The upright of a small table lamp joins its base to its tilt joint. Measured from the table, the base's top face is at 22.5 mm and the joint's shoulder at 113 mm; the upright fills the distance between them.

At the bottom, an M10 × 1 threaded tube enters it by 15 mm and pulls it down on sheet steel with a 10.4 mm hole. At the top, it takes an M10 × 1 stud, 15 mm long, under a round shoulder of 12.5 mm. Both threads are fixed with threadlocker.

When someone leans on the head, the upright carries 50 N at a lever of 41.3 mm. It is in full view, and weight this high works against stability. 50,000 a year.

The two faces fix the length at 90.5 mm. Since weight up here hurts, I use aluminium tube, 6063-T6, which comes to about 15.5 g.

The tube is 13 mm outside with a 9 mm bore. Nine is the core size for an M10 × 1 tap, so each end needs only facing and tapping, with no boring. Thirteen leaves the 12.5 mm shoulder above it just inside the edge, so a small offset does not show as an overhang.

Both threads are 17 mm deep for parts that enter 15 mm. The shoulder and the base therefore close on the end faces before either thread bottoms.

The weakest section is the tapped end, 13 mm outside and 10 inside. Its section modulus is 140 mm³, so 50 × 41.3 = 2,065 N mm gives 15 MPa, far below what the alloy stands. The outside is powder coated black, with the threads masked.

CAD program (CadQuery, mm):

```python
"""Pole. z = 0 is its bottom face, on the base's top, 22.5 mm above the table."""

import cadquery as cq

POLE_D, POLE_L = 13, 90.5
LAMP_THREAD = 10
LAMP_PITCH = 1
POLE_BORE, POLE_TAPPED = LAMP_THREAD - LAMP_PITCH, 17

pole = (
    cq.Workplane("XY")
    .circle(POLE_D / 2)
    .circle(POLE_BORE / 2)
    .extrude(POLE_L)
)
tapped = (
    cq.Workplane("XY")
    .pushPoints([(0, 0)])
    .circle(LAMP_THREAD / 2)
    .extrude(POLE_TAPPED)
)
pole = pole.cut(tapped).cut(tapped.translate((0, 0, POLE_L - POLE_TAPPED)))

result = pole
```
